A hand pump blows starting air into an engine. This part joins its piston to its grip.

Datum: the front end of the pump's barrel. With the pump pushed in, the piston's front face lies 250 mm behind the datum. The grip's rear face then touches the guide cap, whose outer face is 6 mm ahead of it. The rod runs in that cap, in a hole of 8.3 mm. Piston and grip are both acetal with M8 threads 19 mm deep. The stroke is 250 mm.

Reckon with a push of 100 N by an impatient operator. The pump sits outdoors and gets wet. 60 a year.

The faces of piston and grip are 256 mm apart. With 16 mm screwed into each, the rod is 288 mm long.

An 8 mm ground bar fits the guide's 8.3 mm hole and takes M8 threads straight on its outside. There are no shoulders to turn, and either end passes through the guide. Stainless 304 stays smooth in the wet.

Pulled right out, 250 mm stand free. A bar of 8 mm held at one end buckles at about 1,590 N, far above 100.

The threads are 16 mm long. Only their run-out, about 3 mm, shows beside each acetal part, and it enters the guide only at the ends of the stroke. The ends have 0.9 mm chamfers to start the thread. I have put no flats on it, so it must be gripped in soft jaws when the parts are screwed on.

With threads of 19 mm, as long as those in piston and grip, nothing would stop or lock the rod at 16 mm, and a hand that twists the grip could wind it off. At 16 mm each thread jams on its run-out at the right depth, and is tightened there to 2 N m. The piston is round and turns in the barrel, so a twisting hand strains the threads only by the piston's drag. Pulled against the guide with 100 N, at a friction of 0.3 and 10 mm from the axis, that is 100 × 0.3 × 0.010 = 0.3 N m. For its seal I reckon 20 N at 14.5 mm, another 0.3 N m. Together they make 0.6 N m, so the joints hold even if the acetal creeps and half their tightness goes.

The model, in build123d:

```python
"""Pump rod. M8 at both ends. z = 0 is its rear end, in the piston, 266 mm behind the datum with the pump pushed in; z runs forward."""

import math
from build123d import *

PUMP_X = (-83, 230)
PUMP_STROKE = 250
PUMP_ROD = 8


def face_of(edges):
    face = Face(Wire(edges))
    return face if face.normal_at().Z > 0 else -face


def contour(*corners):
    """A flat outline through corners (x, y) or (x, y, radius)."""
    runs = []
    for before, corner, after in zip(corners[-1:] + corners[:-1], corners, corners[1:] + corners[:1]):
        at, radius = Vector(*corner[:2]), corner[2] if len(corner) > 2 else 0
        back, on = (Vector(*before[:2]) - at).normalized(), (Vector(*after[:2]) - at).normalized()
        half = math.radians(back.get_angle(on)) / 2
        reach = radius / math.tan(half)
        runs.append((at + back * reach, at + (back + on).normalized() * (radius / math.sin(half) - radius), at + on * reach))
    edges = []
    for (start, middle, end), following in zip(runs, runs[1:] + runs[:1]):
        if (end - start).length > 1e-6:
            edges.append(Edge.make_three_point_arc(start, middle, end))
        if (following[0] - end).length > 1e-6:
            edges.append(Edge.make_line(end, following[0]))
    return face_of(edges)


def lathe(*corners):
    """The half section of a round piece, from corners (radius, z)."""
    return Plane.XZ * contour(*corners)


PUMP_CAP_END = 6
ROD_THREAD = 16  # length of each thread, which jams on its run-out
PISTON_X = PUMP_X[1] - PUMP_STROKE
ROD_X = (PISTON_X - ROD_THREAD, PUMP_X[1] + PUMP_CAP_END + ROD_THREAD)

r, long = PUMP_ROD / 2, ROD_X[1] - ROD_X[0]
with BuildPart() as rod:
    revolve(lathe((0, 0), (r - 0.9, 0), (r, 0.9), (r, long - 0.9), (r - 0.9, long), (0, long)), Axis.Z)

result = rod.part
```
